A toy robot's eye is a square case, 23.9 mm outside, that holds a lit circuit board; this piece closes its back and keeps the board in place. From the case's rear edge, the opening is 21.5 mm square with straight walls for 2.5 mm, and the rear face of the 21 mm board lies 9.1 mm inside, resting on stops in front. A lead leaves 6.5 mm above the centre through a grommet made for a 4 mm hole in a 1.2 mm wall. A beam stands 1.3 mm behind the case's edge, across part of the lower half. Pupils handle the eye and tug at the lead, and it is never opened again. 40,000 a year.

Since the eye stays closed, the lid is cemented in, with no screws or clips. It is moulded in ABS. Its spigot is 21.45 mm square, 0.05 mm under the opening, and 2 mm long, so it lies wholly within the straight part of the case. It is bonded all round with solvent cement, which fuses it to the case, also of ABS, and the lid is held down until the cement grips. Out of the head, a plain press of 0.09 mm is too weak for a tug at the lead: it stretches the case's 1.2 mm walls by 0.4%, which gives 23 N in each, 184 N on the spigot's four sides and 55 N of friction at best; creep halves that, and as the lead pulls above the centre, about 18 N tips the lid out, where a pupil can pull 50 N. With cement, the spigot's upper and lower sides can hold that pull alone: the upper bears 40 N and the lower 10 N, each on some 40 mm², so at most 1 MPa, and such a joint holds several.

The plate is 1.2 mm thick. That is what the grommet grips, and it leaves 0.1 mm before the beam behind, which also keeps the lid's lower half from working out. The lead's hole sits in the upper half, clear of that beam.

Four posts, 9.1 mm long and 1.8 mm across at the tip, reach the board near its corners and hold it against the stops in front. They rise out of the corners of the spigot's 1.4 mm wall, which stiffens their roots. Everything points one way, so the mould opens and shuts without slides.

CAD program (build123d, mm):

```python
"""Eye lid."""

import math
from functools import cache
from build123d import *

FINE_DRAFT = 0.6
CEMENT = 0.05  # play of the spigot, which is bonded with solvent cement
X = Vector(1, 0, 0)
Z = Vector(0, 0, 1)


def facing(point, way):
    """A plane at a hole's mouth or a peg's root whose z points that way."""
    return Plane(origin=point, z_dir=way)


def turned(profile):
    """A solid of revolution about z from (radius, z) corners."""
    with BuildPart() as solid:
        with BuildSketch(Plane.XZ):
            Polygon(*profile, align=None)
        revolve(axis=Axis.Z)
    return solid.part


def post(x, y, root, tip, d, draft=FINE_DRAFT):
    """A round boss or core hole along z, d across at its tip and wider at its root."""
    wider = abs(tip - root) * math.tan(math.radians(draft))
    return Pos(x, y) * turned([(0, root), (d / 2 + wider, root), (d / 2, tip), (0, tip)])


def slab(x, y, root, tip, corner=0.0, draft=FINE_DRAFT):
    """A rib, pad or pocket along z that spans the ranges x and y at its root and narrows toward its tip."""
    with BuildPart() as solid:
        with BuildSketch(Plane(origin=(sum(x) / 2, sum(y) / 2, root), x_dir=X, z_dir=Z * math.copysign(1, tip - root))):
            wide, high = abs(x[1] - x[0]), abs(y[1] - y[0])
            RectangleRounded(wide, high, corner) if corner else Rectangle(wide, high)
        extrude(amount=abs(tip - root), taper=draft)
    return solid.part


def bar(start, way, d, length):
    """A plain cylinder from start along way."""
    return Solid.make_cylinder(d / 2, length, facing(start, way))


EYE, EYE_DEEP = 23.9, 16.5
THIN_BOARD = 1.0
GROMMET_HOLE = 4
EYE_WALL = 1.2
MATRIX_HIGH = 4
PANE_THICK = 1.1
EYE_BOARD_Z = -PANE_THICK - 0.1 - MATRIX_HIGH  # the board's front
EYE_LEAD = (0, 6.5)


@cache
def make_eye_lid():
    """Its spigot is cemented into the case, four posts hold the board, and a hole takes the lead's grommet.

    z = 0 is the eye's front and z points forward; the case's rear edge lies at z = -15.3. y points up.
    """
    seat, spigot = EYE_WALL - EYE_DEEP, EYE / 2 - EYE_WALL - CEMENT / 2
    with BuildPart() as lid:
        add(slab((-EYE / 2, EYE / 2), (-EYE / 2, EYE / 2), seat, -EYE_DEEP, 1.8))
        add(slab((-spigot, spigot), (-spigot, spigot), seat, seat + 2, 0.6, 0))
        add(slab((1.4 - spigot, spigot - 1.4), (1.4 - spigot, spigot - 1.4), seat + 2, seat), mode=Mode.SUBTRACT)
        add([post(9.5 * a, 9.5 * b, seat, EYE_BOARD_Z - THIN_BOARD, 1.8) for a in (1, -1) for b in (1, -1)])
        add(bar((*EYE_LEAD, -EYE_DEEP), Z, GROMMET_HOLE, EYE_WALL), mode=Mode.SUBTRACT)
    return lid.part


result = make_eye_lid()
```
